A non-return valve is needed inside an ejector nozzle, to let air in through two opposite windows and shut them when the chamber outside is at deeper vacuum, with up to 75 kPa across it. The nozzle's bore is 15.1 mm at its mouth, tapers by 0.5° a side and is free from 6.3 to 20.5 mm deep. Each window is 8 mm wide and 5.5 mm long, centred 15 mm deep, with a 1.2 mm bar down its middle. A quarter turn away stand two keys, 12.8 mm apart, which point toward the mouth: 1.2 mm wide at 7.8 mm deep and 3.6 mm wide at 9.3 mm. From there they run on to the end of the bore, where they are 4 mm wide and 12.4 mm apart. An inner nozzle of up to 7 mm takes the centre. The valve goes in by one straight push, must open at well under 5 kPa, and meets carton dust and traces of oil.

Oil and a soft hinge suggest nitrile rubber, moulded in one piece so that nothing small can come loose in the air stream.

The front is a ring 3 mm long and 1.6 mm thick, stiff enough to grip and push. Two V notches in its back edge slide onto the keys, which turn the valve into line with the windows and stop it.

Behind the ring are two curved flaps, 9 mm long, 0.9 mm thick at the root and 0.8 mm near the tip. Each hangs on a bridge only 4 mm wide and 1.5 mm long, so little pressure bends it; about 0.5 kPa for wide open is an estimate still to be tested. The flaps overlap the windows by at least 1.4 mm at the ends and about 2 mm at the sides. The last millimetre at the tip is bevelled as a lead-in, so only about 1 mm seals there.

The sleeve is moulded 0.3 mm larger than the bore and follows its taper. Ring and flaps therefore press lightly on the wall, and the flaps are shut at rest.

CAD program (build123d, mm):

```python
"""Flap sleeve. z = 0 is the ring's front edge, 6.3 mm deep in the nozzle's bore; z points deeper."""

from math import radians, tan
from build123d import *

DRAFT = 0.5
LEAD_IN = 0.4
PLAY = 0.3  # lengthwise, between the ring and the spigot that fills the bore's first 6 mm
SLEEVE_D, SLEEVE_LEAD_L = 15.1, 1
SPIGOT_L = 6
KEY_W = 3.6
KEY_TIP_W = 1.2
KEY_TIP_L = 1.5
FLAP_T, FLAP_RING_L, FLAP_GAP, FLAP_L = 0.8, 3, 1.5, 9
FLAP_RING_T = 1.6  # a stiff ring to grip and push
FLAP_SLIT, FLAP_BRIDGE = 9, 4
FLAP_PRELOAD = 0.3  # over the bore, so that ring and tongues press on its wall
FLAP_Z = SPIGOT_L + PLAY
UP = (Align.CENTER, Align.CENTER, Align.MIN)


def lean(depth, angle=DRAFT):
    """How far a drafted wall leans over that depth."""
    return depth * tan(radians(angle))


def section(*corners):
    """The half section of a round feature, from (diameter, z) corners; a third number rounds that corner."""
    with BuildSketch(Plane.XZ) as half:
        Polygon(*[(d / 2, z) for d, z, *_ in corners], align=None)
        for d, z, *radius in corners:
            if any(radius):
                fillet(half.vertices().sort_by_distance((d / 2, z, 0))[0], *radius)
    return half.sketch


def flap_d(z):
    """The flap sleeve's free diameter, that far from its front edge."""
    return SLEEVE_D + FLAP_PRELOAD - 2 * lean(FLAP_Z + z)


length = FLAP_RING_L + FLAP_GAP + FLAP_L
front, back = flap_d(0), flap_d(length)
ring_bore, bore = front - 2 * FLAP_RING_T, back - 2 * FLAP_T
with BuildPart() as sleeve:
    revolve(section((ring_bore, 0), (front, 0), (flap_d(length - SLEEVE_LEAD_L), length - SLEEVE_LEAD_L), (back - 2 * LEAD_IN, length), (bore, length),
                    (bore, FLAP_RING_L), (ring_bore, FLAP_RING_L - FLAP_T)), Axis.Z)

    # Two notches find the keys in the nozzle's bore and stop on them
    with BuildSketch(Plane.YZ):
        with Locations((0, FLAP_RING_L)):
            Polygon((-KEY_TIP_W / 2, -KEY_TIP_L), (KEY_TIP_W / 2, -KEY_TIP_L), (KEY_W / 2, 0), (-KEY_W / 2, 0), align=None)
    extrude(amount=front, both=True, mode=Mode.SUBTRACT)

    # Two curved tongues, each on a narrow bridge
    with Locations((0, 0, FLAP_RING_L)):
        Box(front, FLAP_SLIT, length, align=UP, mode=Mode.SUBTRACT)
        with GridLocations(front / 2 + FLAP_BRIDGE, 0, 2, 1):
            Box(front / 2, front, FLAP_GAP, align=UP, mode=Mode.SUBTRACT)

result = sleeve.part
```
